A robot's tilting camera head needs a cover that also carries an accessory rail. Origin: middle of the tilt axis; y rearward, z up, in mm.

- Bracket inside: front face at y -45, outer faces of its sides at x ±17.2; M2 nuts in each at (y, z) = (-15.4, 17.5) and (-35.4, 17.5).
- Spotlight: 17.6 across, centred at z 21.5.
- Lens: 160 degree view, front at y -67. The cover must stay out of its picture.
- Rail on top, 57 long, 15.6 wide at its foot: M3 screws from below at y -6.3 and -26.3; it carries 0.2 kg.
- Servo screw heads, 3.8 across, stand out of the bracket at z ±10.25, from y -8.3 to -32.75.
- The supporting arms' inner faces lie at x 19.1 and -17.5. With the head straight up, an arm's edge lies on z = y + 14.8.
- Hands touch it; the electronics inside need air.
- 1,500 a year.

I fold the hood from 1.2 mm 5052-H32 with four bends of 45 degrees. The sloping facets stiffen the top under the rail and leave no sharp upper edge. The cut edges are tumbled before anodising, since hands touch them.

The top's outer face is at z 32.4, which leaves 0.9 mm over the spotlight. The front edge ends at y -66, 1 mm behind the lens front, so it cannot enter the picture. Inside, the sides stand 0.1 mm off the bracket.

Behind y -35 the sides stop above the servo screws, which stay free. Their rear edge slopes at about 45 degrees, parallel to the arm when the head looks straight up, and clears it by about 1.5 mm.

Four M2 countersunk screws hold the hood. Their countersinks are 4.5 mm across, so that the heads lie under the face and its sides are smooth to the hand: out of countersinks of 3.8 mm, the width of the head itself, a head would stand up to 0.3 mm. Two 3.4 mm holes in the top take the rail's screws from below. A small slot at the back takes a cable tie.

Air gets in through the open front and underside, and through five slanted slots in each side. The slots begin 1.1 mm forward of the bracket's front: 7 mm further back, the bracket's closed side would lie 0.1 mm behind most of their length. No upright slot joins them, since it would leave four free tongues there, 1.1 mm wide, for hands to bend.

The model, in CadQuery:

```python
"""Hood."""

from math import cos, radians, sin, sqrt, tan
import cadquery as cq

CLEAR = {2: 2.4, 2.5: 2.9, 3: 3.4, 4: 4.5, 5: 5.3}  # clearance hole for each thread
M2_SINK = 4.5  # countersink in which an M2 head lies under the face
HEAD_T = 1.2
SERVO_PAD = 16
BRACKET_X = SERVO_PAD + HEAD_T
HOOD_X, HOOD_TOP, HOOD_TOP_X = BRACKET_X + 0.1 + HEAD_T, 32.4, 10
HOOD_SCREWS = [(-15.4, 17.5), (-35.4, 17.5)]
HEAD_RAIL_Y = -21.3
HEAD_RAIL_SCREWS = (15, -5)


def outline(corners, radius=0):
    """Sketches a polygon; a corner's third number is its own radius."""
    points = [c[:2] for c in corners]
    sketch = cq.Sketch().polygon(points + points[:1])
    for x, y, *own in corners:
        if r := own[0] if own else radius:
            sketch = sketch.reset().vertices(cq.selectors.NearestToPointSelector((x, y, 0))).fillet(r)
    return sketch.reset()


def setback(thickness, angle):
    """From the outer apex of a bend to where the flat ends."""
    return 2 * thickness * tan(radians(angle) / 2)


def bend(thickness, centre, start, front, rear):
    """Sheet bent by 45 degrees about centre (x, z), from the angle start on, between front and rear."""
    def at(r, angle):
        return centre[0] + r * cos(radians(angle)), centre[1] + r * sin(radians(angle))

    inner, outer = thickness, 2 * thickness
    return (
        cq.Workplane("XZ", origin=(0, rear, 0))
        .moveTo(*at(inner, start))
        .lineTo(*at(outer, start))
        .threePointArc(at(outer, start + 22.5), at(outer, start + 45))
        .lineTo(*at(inner, start + 45))
        .threePointArc(at(inner, start + 22.5), at(inner, start))
        .close()
        .extrude(rear - front)
    )


t, slant = HEAD_T, setback(HEAD_T, 45)
edge, drop = HOOD_TOP_X - slant, HOOD_X - HOOD_TOP_X
run, eave, front, rear = drop * sqrt(2) - 2 * slant, HOOD_TOP - drop - slant, -66, 10

top = (
    cq.Workplane("XY", origin=(0, 0, HOOD_TOP - t))
    .placeSketch(outline([(0, front), (-edge, front), (-edge, rear), (-7, rear, 0.5), (-5, 14, 1), (0, 14)]))
    .extrude(t)
)

# sketches on the facet are (y, distance down the slope)
facet_plane = cq.Plane(
    origin=(-edge - t / sqrt(2), 0, HOOD_TOP - 2 * t + t / sqrt(2)),
    xDir=(0, 1, 0),
    normal=(-1, 0, 1),
)
facet = (
    cq.Workplane(facet_plane)
    .placeSketch(outline([(front, 0), (front, 3.5, 1), (-61.7, 7.8, 1), (-61.7, run), (6, run), (rear, 7, 1), (rear, 0)]))
    .extrude(t)
)

side = (
    cq.Workplane("YZ", origin=(-HOOD_X, 0, 0))
    .placeSketch(outline(
        [(6, eave, 0), (-5.2, 12), (-6.8, 13.2), (-11, 13.2), (-12.4, 14), (-19, 14), (-20, 14.7), (-32, 14.7), (-35.2, 12), (-35.2, -8), (-40.2, -13), (-48, -13),
         (-58, -3), (-58, 16), (-61.7, 19.8), (-61.7, eave, 0)], 1))
    .extrude(t)
    # vents, forward of the bracket
    .pushPoints([(-49.2, 11.1 - 3.3 * k) for k in range(5)])
    .slot2D(5 * sqrt(2) + 1.2, 1.2, 45)
    .cutBlind(t)
    .copyWorkplane(cq.Workplane("ZY", origin=(-HOOD_X, 0, 0)))
    .pushPoints([(z, y) for y, z in HOOD_SCREWS])
    .cskHole(CLEAR[2], M2_SINK, 90)
)

hood = (
    top
    .union(bend(t, (-edge, HOOD_TOP - 2 * t), 90, front, rear))
    .union(facet)
    .union(bend(t, (-HOOD_X + 2 * t, eave), 135, -61.7, 6))
    .union(side)
    .mirror("YZ", union=True)
)
hood = (
    hood.copyWorkplane(cq.Workplane("XY", origin=(0, 0, HOOD_TOP)))
    .pushPoints([(0, HEAD_RAIL_Y + y) for y in HEAD_RAIL_SCREWS])
    .hole(CLEAR[3])
    .pushPoints([(0, 11)])  # for a cable tie
    .slot2D(6, 2)
    .cutBlind(-t)
)

result = hood
```
